A hopper's body is held down by a hook on its base, which grips a roller behind the body's back wall. Two of these parts carry the roller's bar.

- The bar is a 20 mm clevis pin. Its axis is 51 mm behind the outer face of the wall.
- The roller is 32 mm in diameter and 60 mm long, and turns freely between the two parts.
- The hook pulls the roller down with 4.2 kN at full load, shared by both.
- The wall is 5 mm sheet and flat here. The part is fixed to it for good and must not dent it.
- The bar must go in by hand after painting.

We need 2,000 a year.

Each bracket takes 2.1 kN at 51 mm from the wall, a moment of 107 Nm. The 10 mm plate hardly notices: at its root, 130 mm high, the stress is under 4 MPa. The thin wall is the weak side, so the bracket's height is there to spread the moment. It reaches 80 mm above the bar and 50 mm below, and a longer weld means less pull on the sheet at its upper end.

From the root the outline narrows to a nose that ends 24 mm behind the bar's axis, which leaves nearly 14 mm of metal behind the hole. The nose's corners have a 10 mm radius, as people reach in here.

The hole is 20.5 mm, so the pin still slides in once the paint is on. S235 is enough. The part is laser cut in one pass and tumbled to take off the sharp edges.

The part in FreeCAD (millimetres):

```python
"""Bar bracket. The origin is on the bar's axis, halfway through the plate. The wall's outer face is at x = 51, and z points up."""

import FreeCAD as App
import Part
from FreeCAD import Vector

THICK = 10
LAND = 6
SHAFT_X = -45
BAR_BOSS = 24
BAR_ROOT = (-50, 80)
BAR_HOLE = 20.5

wall = LAND - SHAFT_X
outline = Part.makePolygon([
    Vector(wall, -THICK / 2, BAR_ROOT[0]),
    Vector(wall, -THICK / 2, BAR_ROOT[1]),
    Vector(-BAR_BOSS, -THICK / 2, BAR_BOSS * 0.7),
    Vector(-BAR_BOSS, -THICK / 2, -BAR_BOSS),
    Vector(wall, -THICK / 2, BAR_ROOT[0]),
])
bracket = Part.Face(outline).extrude(Vector(0, THICK, 0))

# Round the two corners at the bar end
corners = [
    e for e in bracket.Edges
    if abs(e.CenterOfMass.x + BAR_BOSS) < 1e-4 and abs(e.CenterOfMass.y) < 1e-4
]
bracket = bracket.makeFillet(THICK, corners)

bracket = bracket.cut(
    Part.makeCylinder(BAR_HOLE / 2, THICK + 2, Vector(0, -THICK / 2 - 1, 0), Vector(0, 1, 0))
)

result = bracket
Part.show(result)
```
